Each of twelve posts under a machine bed needs an end that sits on a levelling mount.

- Above: a square steel tube post, 180 x 180 mm with 8 mm walls, centred on the mount. Its top is already closed.
- Below: a cast mount with a flat top 240 mm square, and in its middle a spigot 20 mm in diameter and 10 mm high that locates the post.
- Machine and sheet weigh 56 kN together. Allow 15 kN on one post, for uneven levelling.
- The gantry's drives push sideways with up to 6.5 kN, shared by all posts.
- The frame is stress relieved at 600 °C before it meets the mounts.
- 720 a year.

I cut this from 20 mm S235 plate by laser and weld it to the post. At 240 mm square it covers the mount's whole top, so 15 kN presses with only 0.26 MPa. It also leaves a 30 mm rim round the post for the fillet weld. The corners are rounded to 15 mm.

A 21 mm hole in the middle drops over the 20 mm spigot with 0.5 mm all round. That does not take up the posts' own error, which can be millimetres over a welded bed 5 m long. So the mounts stand loose on the floor, and each is nudged under its hole with a bar while the bed hangs just above the spigots. The spigot fills only half of the plate's thickness, so it never bottoms. The hole goes right through, which suits the laser, and it vents the closed post during welding and stress relief.

CAD program (CadQuery, mm):

```python
"""Foot plate."""

import cadquery as cq

FOOT_PLATE = 240
FOOT_T = 20
FOOT_R = 15
FOOT_SPIGOT = 20

result = (
    cq.Workplane("XY")
    .rect(FOOT_PLATE, FOOT_PLATE)
    .extrude(FOOT_T)
    .edges("|Z")
    .fillet(FOOT_R)
    .faces(">Z")
    .workplane()
    .hole(FOOT_SPIGOT + 1)
)
```
